Inside a crawler's track frame, a cross plate takes the thrust of the screw that tensions the track. Heights are from the wheel axles, widths from the track's middle, in mm.

- The frame is a folded channel, open below. Its inside runs from 86 on the outer side to 111 on the hull's side, with its top at 47 and bend radii of 4. Its walls end at -88.
- The hull's floor meets the inner wall just below that edge, and is the stiffest place to lead the load to.
- Two fork arms, 20 thick and 30 deep, slide lengthwise under the frame's top, centred at ±45. They must not touch the plate.
- A threaded boss, 26 in diameter, is welded in at height -8.
- Thrust is up to 5 kN, lengthwise.
- The track's guide horns pass at -95.
- Mud and water; 60 a year.

The thrust bends this plate between the frame's two walls, so thickness counts most. With 5 kN on a span of 197 mm the moment at the boss is 5,000 x 86 x 111 / 197 = 242 N m. A 12 mm plate has 52.5 mm of height left beside the boss hole, which gives about 190 MPa. S355 carries that with a factor near 1.9.

The arms pass through two notches, 28 wide and 33 deep, with 4 mm of room at each side and 3 below. The upper corners are cut off by 8 to clear the frame's bends.

The plate's body ends at -32, but on the hull's side a tapered leg goes on down the wall to -82. It leads the load toward the hull's floor, and stays above the horns. The boss hole is 26.5, for an easy fit before welding.

It is a flat part, so laser cutting makes it complete, ready to be welded in.

The part in build123d (millimetres):

```python
"""Tension web."""

from build123d import *

TRACK_Y = 315
HULL_W = 400
FRAME_T = 4
FRAME_OUT = 90
FRAME_TOP = 51
FRAME_LOW = -88
FRAME_IN = TRACK_Y - HULL_W / 2
WEB_LOW = -32
CLAMP_Y = 45
ARM_T = 20
ARM_H = 30
TENSION_Z = -8
TENSION_WEB_T = 12
TENSION_BOSS_D = 26
WALL_IN = FRAME_OUT - FRAME_T
SIDES = (-1, 1)


def outline(points, radius=0):
    """A polygon; its corners are rounded by radius, or by a third number of their own."""
    area = sum(a[0] * b[1] - a[1] * b[0] for a, b in zip(points, [*points[1:], points[0]]))
    with BuildSketch() as shape:
        Polygon(*[p[:2] for p in (points if area > 0 else points[::-1])], align=None)
        for p in points:
            if r := (p[2] if len(p) > 2 else radius):
                fillet(shape.vertices().sort_by_distance((p[0], p[1], 0))[0], r)
    return shape.sketch


def circles(places, d):
    with BuildSketch() as holes:
        with Locations(*places):
            Circle(d / 2)
    return holes.sketch


def web_outline():
    top, cut = FRAME_TOP - FRAME_T, 8
    return outline([(-WALL_IN, WEB_LOW), (FRAME_IN - FRAME_T, WEB_LOW), (FRAME_IN - FRAME_T, top - cut), (FRAME_IN - FRAME_T - cut, top), (cut - WALL_IN, top), (-WALL_IN, top - cut)])


with BuildPart() as web:
    with BuildSketch():
        add(web_outline())
        inner = FRAME_IN - FRAME_T  # a leg carries its load down the inner wall, to the hull's floor
        add(outline([(inner - 50, WEB_LOW), (inner - 10, FRAME_LOW + 6), (inner, FRAME_LOW + 6), (inner, WEB_LOW)]))
        with Locations(*[(s * CLAMP_Y, FRAME_TOP - FRAME_T) for s in SIDES]):
            RectangleRounded(ARM_T + 8, 2 * ARM_H + 6, 4, mode=Mode.SUBTRACT)  # the fork's arms slide through
        add(circles([(0, TENSION_Z)], TENSION_BOSS_D + 0.5), mode=Mode.SUBTRACT)
    extrude(amount=TENSION_WEB_T)

result = web.part
```
